The drone's face has two glowing eyes that also show its state: pairing, low battery. This part carries the light of a white LED through the nose and gives the eye its shape.

Take the centre of the eye on the back of the nose wall as origin, z forward, y up. The wall is 1.1 mm thick. An arc-shaped slot goes through it, between radii 1.7 and 2.9 mm, and is cut off level at y = 1.1, so the ring is open at the top. In front of the wall is a round recess 6.6 mm across. The LED's board stands 5.1 mm behind the wall. The part goes in from behind and must neither fall out nor leak light round its edge. There is no load beyond a fingertip. With two per drone, we need 400,000 a year.

Light has to pass, so the part is translucent PC, and its open ring is easiest to injection mould in one shot with its flange.

The ring runs from radius 1.8 to 2.8 mm, which leaves 0.1 mm of play on each side in the slot. It is 1.5 mm high, so it stands 0.4 mm proud of the 1.1 mm wall and catches the eye from the side too.

Behind it sits a round flange 6.6 mm across and 1 mm thick. It stops the lens from going through, gives the cement a face on the back of the wall, and gathers the LED's light for the whole ring. The gate is at the flange's edge, where the nose hides its mark. The level cut at the top keys the lens, so both eyes look the same way up.

CAD program (build123d, mm):

```python
"""Eye lens."""

import math
from build123d import *

CUT = Mode.SUBTRACT
THIN = 1  # thickness of the flange
DRAFT = 1
EYE_FLOOR = -63.4
EYE_BACK = -62.3
EYE_RING = (1.8, 2.8)


def slope(degrees):
    return math.tan(math.radians(degrees))


def post(d, root, end, draft=DRAFT):
    """A round boss or core pin on the z axis, d across at its free end."""
    length = abs(end - root)
    plane = Plane((0, 0, root), x_dir=(1, 0, 0), z_dir=(0, 0, 1 if end > root else -1))
    return Solid.make_cone(d / 2 + length * slope(draft), d / 2, length, plane) if draft else Solid.make_cylinder(d / 2, length, plane)


def eye_ring(margin):
    with BuildSketch() as ring:
        Circle(EYE_RING[1] + margin)
        Circle(EYE_RING[0] - margin, mode=CUT)
        with Locations((0, 1 + margin)):
            Rectangle(8, 4, align=(Align.CENTER, Align.MIN), mode=CUT)
    return ring.sketch


with BuildPart() as lens:
    add(post(6.6, 0, -THIN))
    extrude(eye_ring(0), amount=EYE_BACK - EYE_FLOOR + 0.4)

result = lens.part
```
